- **Function:** the turning half of a hinge. It lets one end of a cart's front safety hoop swing inward and press a switch.
- **Pin:** 9.525 mm bright bar, upright and held at both ends.
- **Space along the pin:** 163.7 mm between two steel plates.
- **Leaf:** a 4.76 mm steel plate, 94 mm high, joins the knuckle along its length. Its near face lies 9.5 mm from the pin's axis.
- **Movement:** 3.5°, a few times a day; it must never stick.
- **Load:** about 300 N across the pin when the hoop is pushed right in.
- **Surroundings:** close to the floor, dusty.
- **Demand:** 300 a year.

Freedom matters more here than a close fit, since a stiff hinge would delay the switch. The bore is 9.85 mm, so the pin has about 0.3 mm of play, which leaves room for plating and dust. The length is 162.7 mm, 1 mm less than the space between the plates.

With a 19.05 mm outside diameter the knuckle just touches the leaf's face, and the two are welded along that line. S235 suits the weld. The wall is 4.6 mm thick, and the pressure on the pin is only 300 N / (9.5 x 163 mm) = 0.2 MPa.

I make it as one piece from thick-walled tube, drilled out to 9.85 mm, faced and chamfered in a lathe. Common tube of this diameter with a 4.78 mm wall has a bore of only 9.5 mm, which wouldn't let the pin in. Four grooves, 1.3 mm wide and 17.5 mm across at the bottom, divide it into five equal lengths and leave 3.8 mm of wall.

The part in FreeCAD (millimetres):

```python
"""Bumper knuckle."""

import FreeCAD as App
import Part
from FreeCAD import Vector

PLATE_5 = 4.76
PLATE_10 = 9.53
EDGE = 0.5  # lead-in on turned ends
FLOOR_Z = 31
FLOOR_TOP = FLOOR_Z + PLATE_10
BOX_TOP = 209
KNUCKLE_D = 19.05
KNUCKLE_BORE = 9.85
KNUCKLE_L, KNUCKLES, KNUCKLE_SEAM = BOX_TOP - PLATE_5 - FLOOR_TOP - 1, 5, (17.5, 1.3)  # the five knuckles are one tube with grooves


def turned(outside, inside, start=0, edge=EDGE):
    """Half the section of a turned piece along z, from steps of (diameter, length), with its ends chamfered."""
    def side(steps, way):
        z, points = start, []
        for d, length in steps:
            points += [Vector(d / 2, 0, z), Vector(d / 2, 0, z + length)]
            z += length
        first, last = points[0], points[-1]
        return [
            first - Vector(way * edge, 0, 0),
            first + Vector(0, 0, edge),
            *points[1:-1],
            last - Vector(0, 0, edge),
            last - Vector(way * edge, 0, 0),
        ]

    points = side(outside, 1) + side(inside, -1)[::-1]
    return Part.Face(Part.makePolygon(points + points[:1]))


knuckle = (KNUCKLE_D, (KNUCKLE_L - (KNUCKLES - 1) * KNUCKLE_SEAM[1]) / KNUCKLES)
section = turned([knuckle, KNUCKLE_SEAM] * (KNUCKLES - 1) + [knuckle], [(KNUCKLE_BORE, KNUCKLE_L)])

result = section.revolve(Vector(0, 0, 0), Vector(0, 0, 1), 360)
Part.show(result)
```
